Fixed sleeve that passes four air lines from hoses into a turning shaft. Heights from the free end, mm; 600 a year.
- Shaft: 28 across, with air holes at 13, 22.5, 32 and 41.5, each in a waist 6.2 wide that no seal may run on
- Bought rotary seals: groove 32.9 across, 2.2 wide
- Two plain bushes, 33 outside and 2.5 wide, carry the sleeve; the lower one starts at 3.8 and runs on a shim 37 across, with a circlip below it
- The housing above has its face at 50.5, and a pocket 44.15 × 61 with corners of 11 and its floor at 53.5, to stop the sleeve turning
- Hoses: G1/8, all from the front; they pull with up to 50 N
- Seal drag 1 N m; 6 bar

G1/8 threads are 9.7 mm across, but the lines are only 9.5 apart. In one column the ports would run into each other. I set them alternately 21° left and right of the front, which gives 19 mm between ports on the same side and room for 15 mm spot faces.

The sleeve is turned from 6061-T6, 58 across, and hard anodised. Two milled flats, 44 apart, enter the pocket by 2.8 mm. Hose pull and seal drag make about 2.4 N m; over the flats' length of 37.8 mm that is 64 N at the corners.

Inside, five seal grooves lie midway between the lines and outside them, clear of the waists. A 31 mm ring groove at each port feeds the shaft at every angle. The bore is 28.35, so only bushes and seals touch the shaft. A recess in the free end, 42.5 across and 4 deep, takes shim and circlip.

CAD program (build123d, mm):

```python
"""Distributor."""

import math
from build123d import *

G1_8 = (9.728, 0.907, 8.8)  # ISO 228 pipe thread
DRILL_ANGLE = 118
MOUTH = 0.2
EDGE, LEAD_IN = 0.3, 0.5  # broken edges, and chamfers where a part goes in
UNDERSIDE = 50.5  # above the distributor's free end
SOCKET_DEPTH = 3
FEED_D = 28
FEED_END_L = 3.8
SLEEVE_D, SLEEVE_FLATS, RECESS_D, RECESS_DEPTH = 58, 44, 42.5, 4
SLEEVE_L, SLEEVE_BORE_D = UNDERSIDE + SOCKET_DEPTH - 0.2, FEED_D + 0.35  # its lands stay clear of the shaft
BUSH_D = 33
BUSH_W = 2.5
BUSH_Z = (FEED_END_L, UNDERSIDE - 1)  # the lower one stands proud of the recess, and runs on the shim
PORT_FIRST_Z, PORT_PITCH, PORT_SPREAD = 13, 9.5, 21
PORT_FACE_D, PORT_FACE_R = 15, 27.8
PORTS = [(PORT_FIRST_Z + k * PORT_PITCH, PORT_SPREAD * (-1) ** k) for k in range(4)]  # height, and angle from the front
PORT_THREAD, PORT_DRILLED = 7.5, 9  # G1/8 to ISO 16030
PORT_WAY_D, PORT_WAY_DEPTH, RING_WAY_D, RING_WAY_W = 4, 13.5, 31, 3.15
GLAND_Z = [PORT_FIRST_Z + (k - 0.5) * PORT_PITCH for k in range(5)]
GLAND_D = 32.9
GLAND_W = 2.2
UP, DOWN = (Align.CENTER, Align.CENTER, Align.MIN), (Align.CENTER, Align.CENTER, Align.MAX)


def polar(r, angle):
    return r * math.cos(math.radians(angle)), r * math.sin(math.radians(angle))


def drill_point(d):
    return d / 2 / math.tan(math.radians(DRILL_ANGLE / 2))


def facing(at, out):
    """A place on a face that looks along out; holes go the other way."""
    return Plane(origin=at, z_dir=out).location


def bored(d, depth, lead=0):
    Cylinder(d / 2, depth, align=DOWN, mode=Mode.SUBTRACT)
    if lead:
        Cone(d / 2, d / 2 + lead, lead, align=DOWN, mode=Mode.SUBTRACT)


def drilled(d, depth, lead=0):
    bored(d, depth, lead)
    with Locations((0, 0, -depth)):
        Cone(0, d / 2, drill_point(d), align=DOWN, mode=Mode.SUBTRACT)


def tapped(thread, depth, drilled_to=0):
    bored(thread[0], depth, MOUTH)
    if drilled_to:
        drilled(thread[2], drilled_to)


def port_place(z, angle):
    return facing((*polar(PORT_FACE_R, angle - 90), z), polar(1, angle - 90))


with BuildPart() as sleeve:
    Cylinder(SLEEVE_D / 2, SLEEVE_L, align=UP)
    chamfer(sleeve.edges().filter_by(GeomType.CIRCLE), EDGE)
    Box(SLEEVE_FLATS, 2 * SLEEVE_D, SLEEVE_L, align=UP, mode=Mode.INTERSECT)
    with Locations((0, 0, SLEEVE_L)):
        bored(SLEEVE_BORE_D, SLEEVE_L)
        bored(BUSH_D, SLEEVE_L - BUSH_Z[1], LEAD_IN)
    Cylinder(RECESS_D / 2, RECESS_DEPTH, align=UP, mode=Mode.SUBTRACT)
    with Locations(facing((0, 0, RECESS_DEPTH), (0, 0, -1))):
        bored(BUSH_D, BUSH_Z[0] + BUSH_W - RECESS_DEPTH, EDGE)
    with Locations([(0, 0, z) for z in GLAND_Z]):
        Cylinder(GLAND_D / 2, GLAND_W, mode=Mode.SUBTRACT)
    with Locations([(0, 0, z) for z, _ in PORTS]):
        Cylinder(RING_WAY_D / 2, RING_WAY_W, mode=Mode.SUBTRACT)
    with Locations([port_place(*port) for port in PORTS]):
        Cylinder(PORT_FACE_D / 2, SLEEVE_D / 2 - PORT_FACE_R, align=UP, mode=Mode.SUBTRACT)
        tapped(G1_8, PORT_THREAD, PORT_DRILLED)
        drilled(PORT_WAY_D, PORT_WAY_DEPTH)

result = sleeve.part
```
